- Core of a flat heater that is clamped on the outside of a vacuum oven's wall; it carries the heating ribbon.
- Ribbon: nichrome 1 x 0.2 mm, about 2.8 m long, 50 W, up to 260 °C. Its circuit runs on 220 V and the wall is earthed. Turns must not touch or wander.
- Datum: the heater's centre. Two M4 studs stand on the wall 54 mm to either side, with feet 5.5 mm across.
- A metal plate, 168 mm long, is drawn down by nuts on these studs and presses the heater flat. Insulating sheets, 78 mm wide, lie over and under the winding.
- Each end carries a terminal on two 3 mm rivets, 13 mm apart and 97 mm from the datum. The ribbon's ends must reach the terminals on the outer face.
- Room on the wall: 215 x 88 mm, flat.
- 9,600 a year, eight to an oven.

The card must insulate at 260 °C and place every turn of a bare ribbon. Mica sheet does both at 1 mm thick. At 9,600 a year a die pays, and it cuts outline, notches and holes together.

The card is 206 x 68 mm. A turn takes about 131 mm of ribbon, so 2.8 m makes 21 turns. Each edge has 21 notches, 1.5 mm wide for the 1 mm ribbon and 2 mm deep, so the ribbon lies inside the edge. In the close bands, strands on one face keep 3 mm apart.

The turns are gathered in a band on each side of each stud, where the nuts press hardest, and spread out in the middle. One wide turn straddles each stud and passes 4.5 mm clear of its foot. The stud holes are 6.5 mm.

A 3.2 mm hole near each end brings the ribbon up to its terminal. Two rivet holes at each end keep the terminal from turning.

The part in CadQuery (millimetres):

```python
"""Mica card. A notch holds the ribbon at every turn, and a hole at each end."""

from itertools import accumulate
from math import copysign
import cadquery as cq

SIDES = (-1, 1)
CARD_L = 206
CARD_W = 68
CARD_T = 1
RIBBON_W = 1
CARD_NOTCH = 2
RIBBON_HOLE_X = 84
RIBBON_STEP, STUD_STEP = 2, 16  # along the card from one edge to the other: in the close bands, and in the wide turn astride each stud
OUTER_STEPS, INNER_STEPS, MIDDLE_STEPS = 6, 10, 5  # in the bands outside and inside each stud, and spread over the middle
TERMINAL_X = 97
RIVET_HOLE = 3.2
RIVET_PITCH = 13
MICA_HOLE = 6.5
HEATER_STUDS = [(s * 54, 0) for s in SIDES]


def ribbon_notches():
    """Where the ribbon goes round the card's edges, near and far in turn."""
    first = HEATER_STUDS[0][0] - STUD_STEP - OUTER_STEPS * RIBBON_STEP
    steps = [RIBBON_STEP] * OUTER_STEPS + [STUD_STEP] * 2 + [RIBBON_STEP] * INNER_STEPS
    middle = [-2 * (first + sum(steps)) / MIDDLE_STEPS] * MIDDLE_STEPS
    return [(x, SIDES[k % 2] * (CARD_W / 2 - CARD_NOTCH)) for k, x in enumerate(accumulate([first, *steps, *middle, *steps[::-1]]))]


card = (
    cq.Workplane("XY")
    .box(CARD_L, CARD_W, CARD_T, centered=(True, True, False))
    .edges("|Z")
    .fillet(3)
    .faces(">Z")
    .workplane(origin=(0, 0, CARD_T))
    .pushPoints([(x, copysign(CARD_W / 2, y)) for x, y in ribbon_notches()])
    .rect(1.5 * RIBBON_W, 2 * CARD_NOTCH)
    .cutThruAll()
    .pushPoints(HEATER_STUDS)
    .hole(MICA_HOLE)
    .rarray(2 * TERMINAL_X, RIVET_PITCH, 2, 2)
    .hole(RIVET_HOLE)
    .pushPoints([(s * RIBBON_HOLE_X, 0) for s in SIDES])
    .hole(RIVET_HOLE)
)

result = card
```
